- The single front wheel of a 5 kg floor robot; it trails 10 mm behind an upright swivel and must turn with it easily.
- Datum: its axle, a fixed 3 mm steel pin, 13.5 mm above the floor.
- The fork's cheeks are 21.2 mm apart at the axle, and it leaves 14.2 mm of radius round it.
- Usual load about 3 N. Worst case 50 N, when the whole robot comes down on it off a sill.
- Runs at 0.3 m/s on tiles, wood and rugs, among hair, grit and some water. It mustn't mark floors.
- 300,000 a year.

The axle's height sets the diameter: 27 mm. The width is mine to choose, and I use nearly all of it, 20 mm, so the wheel doesn't sink into rugs.

A wide flat tread would scrub whenever the fork swivels. The wheel is therefore a barrel that falls from 27 mm in the middle to 22.6 mm at its sides, and on hard floors it touches only near the crown.

PA6 wears well against grit and runs dry on steel. It is injection moulded and parted at the crown, so both halves draw sideways. Solid, it would be far too thick to mould well. It is a rim, a 2 mm web in the middle and a hub instead.

The hub is 20.4 mm long, which leaves 0.4 mm at each cheek and keeps the rim off the fork. Its bore is 3.2 mm in the middle and widens to 3.4 mm at both ends, so that the mould's cores draw. The pin therefore bears near the middle, not on the whole length. Even on the 2 mm under the web alone, 50 N presses with 50 / (3 × 2) = 8.3 MPa, which nylon stands, and the usual 3 N with 0.5 MPa, which is little.

The part in FreeCAD (millimetres):

```python
"""Caster wheel, drawn lying on its side: the axle is the z axis, and z = 0 is the middle of the wheel's width."""

import FreeCAD as App
import Part
from FreeCAD import Vector
from math import sin, tan

CASTER_D = 27
CASTER_WIDTH = 20


def outline(*corners):
    """A closed face in the YZ plane through corners (u, v), or (u, v, radius) where they are rounded."""
    runs = []
    for before, corner, after in zip(corners[-1:] + corners[:-1], corners, corners[1:] + corners[:1]):
        at = Vector(0, corner[0], corner[1])
        if len(corner) < 3 or not corner[2]:
            runs.append([at])
            continue
        back = (Vector(0, before[0], before[1]) - at).normalize()
        on = (Vector(0, after[0], after[1]) - at).normalize()
        half, radius = back.getAngle(on) / 2, corner[2]
        middle = (back + on).normalize()
        runs.append([
            at + back * (radius / tan(half)),
            at + middle * (radius / sin(half) - radius),
            at + on * (radius / tan(half)),
        ])
    edges = []
    for run, following in zip(runs, runs[1:] + runs[:1]):
        if len(run) == 3:
            edges.append(Part.Arc(*run).toShape())
        if (following[0] - run[-1]).Length > 1e-5:
            edges.append(Part.makeLine(run[-1], following[0]))
    return Part.Face(Part.Wire(edges))


def turned(*profile):
    """The profile (radius, height) revolved about an upright axis; its seam lies toward +y."""
    return outline(*profile).revolve(Vector(0, 0, 0), Vector(0, 0, 1), 360)


half, r = CASTER_WIDTH / 2, CASTER_D / 2
side = [
    (1.7, half + 0.2),
    (3.4, half + 0.2),
    (3.6, 1),
    (r - 3.7, 1),
    (r - 3.6, half),
    (r - 2.2, half),
    (r - 0.5, half - 3.5, 9),
]

result = turned((1.6, 0), *side, (r, 0), *[(c[0], -c[1], *c[2:]) for c in side[::-1]])
Part.show(result)
```
